- Foot of the post that carries a 5 kg computer on a therapy station's desk.
- Datum: the post's axis on the desk's top; x toward the user, in mm.
- The post is a 40 × 80 tube, wide across the desk, with two M6 threads in its end at (0, ±31).
- The desk is 12 mm plastic on a steel frame. The frame has M6 threads at (44, ±47) and (−58, 0), reached through the desk.
- A USB socket snaps into a 19 mm hole at (62, 0); its lead drops through the desk.
- The computer's weight acts about 60 mm in front of the axis.
- The keyboard begins 109 mm in front of the axis.
- It lies in full view and is wiped with disinfectant. We need 80 a year.

Plastic creeps under small, hard-pressed spots, so the foot is a broad disc, 170 mm across, that spreads the clamping over the desk. It ends 24 mm short of the keyboard.

It is 10 mm thick because screws sink in from both faces. The two for the post come from below with countersunk heads, which lets the foot lie flat. The three for the desk come from above in counterbores 5 mm deep, with 5 mm of steel left under their heads. Stiffness isn't the issue: 49 N × 60 mm is only 3 N m.

Laser-cut S235 plate gives this cheaply; the countersinks, the counterbores and a 2 mm chamfer round the top edge are machined afterwards. The powder coat is white. The socket's 19 mm hole leaves 13.5 mm to the rim.

The part in OpenSCAD (millimetres):

```openscad
// Post foot.

$fn = 96;
eps = 0.01;

POST_FOOT = 170;
POST_FOOT_T = 10;
POST_PORT = 31;
POST_BOLTS = [[44, -47], [44, 47], [-58, 0]];
JACK_AT = [62, 0];  // the USB socket in the post's foot
JACK_D = 19;
CLEAR_M6 = 6.6;
SUNK_HEAD = 2.24;  // ISO 10642, times the thread

// Turned disc with a 2 mm chamfer around the top.
module plate() {
    rotate_extrude($fn = 360)
        polygon([
            [0, 0],
            [POST_FOOT / 2, 0],
            [POST_FOOT / 2, POST_FOOT_T - 2],
            [POST_FOOT / 2 - 2, POST_FOOT_T],
            [0, POST_FOOT_T]
        ]);
}

module through_hole(d) {
    translate([0, 0, -eps])
        cylinder(d = d, h = POST_FOOT_T + 2 * eps);
}

// Counterbored from the top.
module counterbored_hole(d, head_d, head_depth) {
    through_hole(d);
    translate([0, 0, POST_FOOT_T - head_depth])
        cylinder(d = head_d, h = head_depth + eps);
}

// 90 degree countersink from the underside; sink is its diameter at the face.
module sunk_hole(d, sink) {
    through_hole(d);
    translate([0, 0, -eps])
        cylinder(r1 = sink / 2 + eps, r2 = d / 2, h = (sink - d) / 2 + eps);
}

difference() {
    plate();

    for (p = POST_BOLTS)
        translate(p)
            counterbored_hole(CLEAR_M6, 12, 5);

    for (y = [-POST_PORT, POST_PORT])
        translate([0, y])
            sunk_hole(CLEAR_M6, SUNK_HEAD * 6);

    translate(JACK_AT)
        through_hole(JACK_D);
}
```
